The beam of an analytical balance is heavy at the tail and needs a mass at its nose: about 350 g mm forward of the fulcrum and 100 g mm below it. It sits between two cheeks 13 mm apart on an M3 cross bolt, 35 mm ahead of the fulcrum and 10.5 mm below it, and also holds an upright M3 trim screw 40.5 mm ahead. The moving hanger ends 29.5 mm ahead and a sensor begins at 47 mm; a strong magnet works on the same beam, so the mass must not respond to its field. Production is 3,000 a year.

Steel would feel the magnet, and aluminium would need three times the volume. Brass is dense, non-magnetic and easy to tap.

A plain block is enough: 13 mm wide, 12 mm long and 8 mm high, sawn from drawn flat bar. The drawn faces fit between the cheeks as they come. Less its holes it weighs 9.3 g. Its centre lies 37.6 mm ahead of the fulcrum and 10.5 mm below, which gives 349 and 98 g mm.

It reaches from 31.5 to 43.5 mm ahead, so 2 mm remain to the hanger and 3.5 mm to the sensor. The cross hole is 3.1 mm, close on the bolt, so that the mass keeps its place. The trim screw's thread runs through the full 8 mm, and turning it shifts a little mass up or down. Both holes are made in one jig, and tumbling takes off the burrs.

The part in build123d (millimetres):

```python
"""Counterweight. It balances the lever with about 38 g on the pan, and brings its centre of mass down to the fulcrum; the trim screw in it takes out the last tilt error.

y runs backward from the pan's axis and z upward from the block's mid-height, so the fulcrum lies at y = 21.5, z = 10.5.
"""

from math import radians, tan
from build123d import *

DRAFT = 2
BLOCK_T = 12
WASHER_T = 0.5
SHEET_T = 1.5
LEVER_X = BLOCK_T / 2 + WASHER_T + SHEET_T
COUNTER_Y = (-22, -10)
COUNTER_H = 8
COUNTER_BOLT_Y = -13.5
TRIM_Y = -19
FITTED_D = 3.1
DOWN = (0, 0, -1)
LEFT = (-1, 0, 0)
PITCH = {3: 0.5, 4: 0.7, 8: 1.25}


def slope(angle):
    return tan(radians(angle))


def hole(at, along, d, depth, **more):
    return dict(at=tuple(at), along=tuple(along), d=d, depth=depth, **more)


def tapped(at, along, size, length):
    return hole(at, along, {3: 2.5, 4: 3.3, 8: 6.8}[size], length + 4 * PITCH[size], tap=size, tap_depth=length)


def drilled(holes):
    """What drill, reamer and tap take away."""
    cuts = []
    for h in holes:
        r, wide = h["d"] / 2, h.get("tap", h.get("ream", h["d"])) / 2
        length = h.get("tap_depth", h["depth"])
        tip = [(r, length), (r, h["depth"])] if "tap" in h else []
        cuts.append(Plane(h["at"], z_dir=h["along"]) * turned([(0, 0), (wide, 0), (wide, length), *tip, (0, h["depth"] + 0.6 * r)]))
    return cuts


def turned(profile):
    with BuildPart() as piece:
        with BuildSketch(Plane.XZ):
            Polygon(*profile, align=None)
        revolve(axis=Axis.Z)
    return piece.part


def pad(x, y, tip_z, root_z, draft=DRAFT, radius=0, plane=Plane.XY):
    """A drafted block that spans x and y at its tip."""
    with BuildPart() as piece:
        for z in (tip_z, root_z):
            grow = abs(z - tip_z) * slope(draft)
            with BuildSketch(plane.offset(z)) as level:
                with Locations((sum(x) / 2, sum(y) / 2)):
                    Rectangle(abs(x[1] - x[0]) + 2 * grow, abs(y[1] - y[0]) + 2 * grow)
                if radius:
                    fillet(level.vertices(), radius + grow)
        loft(ruled=True)
    return piece.part


COUNTER_W = 2 * (LEVER_X - SHEET_T)
COUNTER_HOLES = [hole((COUNTER_W / 2, COUNTER_BOLT_Y, 0), LEFT, FITTED_D, COUNTER_W + 1), tapped((0, TRIM_Y, COUNTER_H / 2), DOWN, 3, COUNTER_H + 1)]

with BuildPart() as weight:
    add(pad((-COUNTER_W / 2, COUNTER_W / 2), COUNTER_Y, -COUNTER_H / 2, COUNTER_H / 2, 0))
    add(drilled(COUNTER_HOLES), mode=Mode.SUBTRACT)

result = weight.part
```
